Four plates a year are needed to close the top and the bottom of a rover's rear box, two per rover, and one drawing should serve both places. From the box's centre, each lies on two 10 mm walls centred at x ±65 mm and on two 10 mm ends centred at y ±185 mm, and finishes flush with their outer faces at x ±70 and y ±190 mm. The box works in sea water and must flood and drain at once, its wheels push the two ends in opposite directions with up to 132 N each in a turn, and accessories such as a 0.15 kg camera fasten to 3 mm holes on a 50 mm grid.

Water has to pass freely, yet the plate must keep the box square and offer a 50 mm grid. A grid of windows answers both. Fourteen openings of 44 × 44 mm on a 50 mm pitch take out half of the plate and leave 6 mm bars.

The 3 mm accessory holes sit where bars cross or meet the border. The windows' 5 mm corner radii leave extra material there, and also stiffen the joints when the turning wheels try to skew the box. Solid borders of 23 mm along the walls and 18 mm at the ends carry the seams.

The plate is routed from 10 mm polyethylene, which sea water does not attack. Eighteen countersunk M3 screws hold it: seven into each wall and two into each end. Everything is symmetrical about both centre lines, so the same piece fits top and bottom.

The model, in CadQuery:

```python
"""Box lid."""

import cadquery as cq

PLATE = 10
GRID = 50
HALF_W = 190
GRID_WINDOW, GRID_R, GRID_HOLE = 44, 5, 3
GRID_COLUMNS = [GRID * k for k in range(-3, 4)]
BOX_X0, BOX_X1 = -420, -280
BOX_L = BOX_X1 - BOX_X0
CLEARANCE = {3: 3.4}
SINK_D = 6.8  # for ISO 10642 M3

mid = PLATE / 2
wall_screws = [(s * (BOX_L / 2 - mid), y) for s in (-1, 1) for y in GRID_COLUMNS]
end_screws = [(x, s * (HALF_W - mid)) for s in (-1, 1) for x in (-57, 57)]

windows = (
    cq.Workplane("XY")
    .rarray(GRID, GRID, 2, len(GRID_COLUMNS))
    .rect(GRID_WINDOW, GRID_WINDOW)
    .extrude(PLATE)
    .edges("|Z")
    .fillet(GRID_R)
)

result = (
    cq.Workplane("XY")
    .rect(BOX_L, 2 * HALF_W)
    .extrude(PLATE)
    .cut(windows)
    .faces(">Z")
    .workplane(origin=(0, 0, PLATE))
    .pushPoints(wall_screws + end_screws)
    .cskHole(CLEARANCE[3], SINK_D, 90)
    .faces(">Z")
    .workplane(origin=(0, 0, PLATE))
    .rarray(GRID, GRID, 3, len(GRID_COLUMNS) - 1)
    .hole(GRID_HOLE)
)
```
